- One of two upright side walls of the bay in which a forklift's steered drive wheel turns. It passes the wheel's load into the body.
- Datum: x from the truck's centre plane, y from its front face, z from the floor.
- Front neighbour: the body shell, whose inner face lies at y = 24 where x = 225. Rear neighbour: a bulkhead at y = 550.
- A ledge for the drive unit's mounting plate joins the outer face at x = 225, from y = 60 to 440. The plate's underside is at z = 408.
- The drive unit sweeps a radius of 205 mm about x = 0, y = 225.
- Leads and pipes cross the wall between y = 435 and 525, z = 225 and 340.
- The wheel carries up to 17 kN, shared by both walls.
- Painted interior, some oil; 300 a year.

Between the sweep at 205 mm and the ledge at 225 mm there are 20 mm for the wall and its clearance. A 12 mm plate fills x = 213 to 225 and leaves 8 mm to the turning drive unit.

It is laser-cut from S355 and welded to the shell, the bulkhead and the ledge. It runs from y = 24 to 550 and from z = 205 up to the mounting plate at 408.

The leads get one window, 105 x 128 mm, with 20 mm corners so that it has no sharp notches. It sits behind most of the ledge, where the wall carries only the rear share of the load. That share is 8.5 kN x 201/526 = 3.2 kN. Bending the 58 mm strip above the window over half its length gives 3,200 x 52.5 / 6,728 = 25 MPa.

The part in build123d (millimetres):

```python
"""Bay wall. x = 0 is the middle of the plate's thickness, 219 from the truck's centre plane; y and z are the truck's own."""

import math
from functools import cache
from build123d import *

HALF = 625
LEG_Z = 205
NOSE, BOW_R, BOW_ANGLE, CORNER_R = 100, 1000, 26, 130  # the drive end in plan: flat, bow, corner
SHELL_IN = 8
SHELL_T = 8
BULKHEAD = 550
DRIVE_PLATE_Z = 408
BAY_X = 225
CUT = Mode.SUBTRACT


def sin(degrees):
    return math.sin(math.radians(degrees))


def cos(degrees):
    return math.cos(math.radians(degrees))


def side(x=0):
    """Sketch in y, z; extrude to +x."""
    return Plane.YZ.offset(x)


def outline(plane, corners):
    """A sketch through corners (u, v), or (u, v, radius) where one is rounded."""
    with BuildSketch() as sketch:
        turn = sum(a[0] * b[1] - a[1] * b[0] for a, b in zip(corners, [*corners[1:], corners[0]]))
        Polygon(*[c[:2] for c in corners][:: 1 if turn > 0 else -1], align=None)
        for u, v, *radius in corners:
            if radius and radius[0]:
                fillet(sketch.vertices().sort_by_distance((u, v, 0))[0], radius[0])
    return plane * sketch.sketch


def rect(u0, u1, v0, v1, r=0):
    return [(u0, v0, r), (u1, v0, r), (u1, v1, r), (u0, v1, r)]


def slab(plane, corners, thickness, mode=Mode.ADD):
    extrude(outline(plane, corners), amount=thickness, dir=plane.z_dir, mode=mode)


BOW_LINK = (HALF - NOSE - CORNER_R - (BOW_R - CORNER_R) * sin(BOW_ANGLE)) / cos(BOW_ANGLE)


def station(length, inset):
    """The point so far along the skirt from the centre line, and so far inside it."""
    point, heading, left = Vector(min(length, NOSE), 0), 0, max(length - NOSE, 0)
    for run, radius in ((math.radians(BOW_ANGLE) * BOW_R, BOW_R), (BOW_LINK, 0), (math.radians(90 - BOW_ANGLE) * CORNER_R, CORNER_R), (math.inf, 0)):
        step = min(left, run)
        turn = math.degrees(step / radius) if radius else 0
        chord = 2 * radius * sin(turn / 2) if radius else step
        point += Vector(cos(heading + turn / 2), sin(heading + turn / 2)) * chord
        heading, left = heading + turn, left - step
    return point + Vector(-sin(heading), cos(heading)) * inset


@cache
def make_bay_wall():
    # Side wall of the drive bay
    with BuildPart() as wall:
        slab(side(-6), rect(station(BAY_X, SHELL_IN + SHELL_T).Y + 0.3, BULKHEAD, LEG_Z, DRIVE_PLATE_Z), 12)
        slab(side(-6), rect(425, 530, 222, 350, 20), 12, CUT)
    return wall.part


result = make_bay_wall()
```
